A battery's cast post, in the lead alloy that service needs, is too soft to hold a bolt, so a threaded piece is cast into it. Depths are measured down from the contact face, along the axis.

- An M6 bolt clamps a cable lug on the contact face. It enters up to 11 mm and is tightened to 8 N m, at times to 10.
- The post's metal surrounds the part from a depth of 5.5 mm. The post is 17.4 mm in diameter at the top and ends at 29.5 mm. Three grooves round it, at depths of 8, 12 and 16 mm, narrow it to 15.6 mm.
- Poured epoxy surrounds it from 1.5 to 5.5 mm and should carry the torque, so that the post does not.
- Cables may pull upward on it.
- 95 A for an hour, in room air.
- Two a battery, 100,000 a year.

The bolt wants a hard thread, and the cable lug a broad face that stays clean. Free-cutting brass, turned from bar and tinned, gives both.

The head is 16 mm in diameter and rests on the post. It is knurled on the lathe to grip the epoxy: 10 N m at 8 mm radius is 1,250 N, spread over 4 mm of height, or about 6 MPa. The 11 mm shank, also knurled, reaches 24 mm deep and leaves 3.2 mm of post metal round it at the top, and 2.3 mm at the post's grooves.

The thread is 13 mm deep in a blind 16 mm bore, so the bolt cannot bottom and the post's metal cannot enter. A groove 3 mm wide and 9 mm in diameter locks the shank against pull. It starts at 17.5 mm, below the bore, where the shank is solid.

The part in CadQuery (millimetres):

```python
"""Terminal insert. Knurled on the shank, in the post, and on the head, in the potting, against the bolt's torque; grooved against its pull. The knurls, like the thread, are not drawn."""

import cadquery as cq

TERMINAL_Z = 271.5
POST_Z = 266
FACE_D, FACE_CHAMFER, THREAD_D = 16, 0.5, 6
SHANK_D, INSERT_L, THREAD_L, TAP_DRILL, BORE_L = 11, 24, 13, 5, 16
GROOVE_D, GROOVE_W, GROOVE_Z, ROOT_R = 9, 3, -17.5, 0.4


def above(z, x=0, y=0):
    return cq.Workplane("XY", origin=(x, y, z))


drilled = True

head = above(0).circle(FACE_D / 2).extrude(POST_Z - TERMINAL_Z)
shank = above(0).circle(SHANK_D / 2).extrude(-INSERT_L)
root = cq.selectors.BoxSelector(
    (-SHANK_D / 2 - 1, -SHANK_D / 2 - 1, POST_Z - TERMINAL_Z - 0.1),
    (SHANK_D / 2 + 1, SHANK_D / 2 + 1, POST_Z - TERMINAL_Z + 0.1),
    boundingbox=True,
)
groove = above(GROOVE_Z).circle(SHANK_D / 2).circle(GROOVE_D / 2).extrude(-GROOVE_W)

insert = (
    head.union(shank)
    .faces("<Z or >Z").edges().chamfer(FACE_CHAMFER)
    .edges(root).fillet(ROOT_R)
    .cut(groove)
)
if drilled:
    insert = (
        insert
        .faces(">Z").workplane(origin=(0, 0, 0)).hole(TAP_DRILL, BORE_L)
        .faces(">Z").workplane(origin=(0, 0, 0))
        .cskHole(THREAD_D, THREAD_D + 2 * FACE_CHAMFER, 90, THREAD_L)
    )

result = insert
```
